Each of a gantry's two columns needs a bolting face on top, to carry a beam that lies in front of it. Datum: the column's axis at its top; forward is toward the beam.

- Below: 200 x 200 mm steel tube, wall 8 mm, and a 10 mm rib on the middle of its front face that reaches 285 mm forward.
- Above: a flat plate under the beam, with six M16 threads 80 mm either side of the middle, at 275 and 150 mm forward and 145 mm back.
- Bolts enter from below. Both sides are weldments, so the holes won't line up exactly.
- Cables rise through a 110 mm hole whose centre lies 10 mm to one side of the axis; the other column may mirror it.
- Load: 8.4 kN down and a forward tilting moment of 4 kN m. When the carriage overruns onto its buffer, about 10 kN m sideways as well.
- 24 a year.

The load acts 4 / 8.4 = 0.48 m in front of the column, so the plate has to reach forward. It runs from 310 mm in front of the axis to 180 mm behind. If it tips about its front edge, the moment left is 8.4 x 0.17 = 1.4 kN m, and the two rear bolts, 455 mm away, share only about 3 kN. Sideways, 10 kN m pulls three bolts with about 16 kN each, which M16 carries.

It is 20 mm S235 plate, laser-cut with all its holes, then welded to the column and painted. The rib below supports the overhang. A width of 250 mm leaves 25 mm beside the tube for the weld.

The bolt holes are 20 mm for M16, which gives 2 mm each way for welding distortion, and a standard 30 mm washer still covers them. A central 130 mm hole just uncovers the offset cable hole on either hand, so one plate serves both columns.

CAD program (build123d, mm):

```python
"""Head plate."""

from types import SimpleNamespace as Sizes
from build123d import *

HEAD = Sizes(w=250, front=-310, back=180, t=20, bolt_x=80, bolt_y=(-275, -150, 145), hole=20, way=130)  # hole: 2 of play each way round a bolt
PZ = (0, 0, 1)
BELOW = (Align.CENTER, Align.CENTER, Align.MAX)
BOTH = (1, -1)


def level(points, z):
    return [(x, y, z) for x, y in points]


def facing(points, way):
    """A place at each point, with its z axis along way."""
    return [Plane(point, z_dir=way).location for point in points]


HEAD_BOLTS = [(s * HEAD.bolt_x, y) for s in BOTH for y in HEAD.bolt_y]


def drill(points, out, d, depth):
    """Holes from points on a face that looks along out."""
    with Locations(*facing(points, out)):
        Cylinder(d / 2, depth, align=BELOW, mode=Mode.SUBTRACT)


def head_outline():
    with BuildSketch() as shape:
        with Locations((0, (HEAD.front + HEAD.back) / 2)):
            RectangleRounded(HEAD.w, HEAD.back - HEAD.front, 10)
        Circle(HEAD.way / 2, mode=Mode.SUBTRACT)
    return shape.sketch


with BuildPart() as plate:
    extrude(head_outline(), HEAD.t)
    drill(level(HEAD_BOLTS, HEAD.t), PZ, HEAD.hole, HEAD.t)

result = plate.part
```
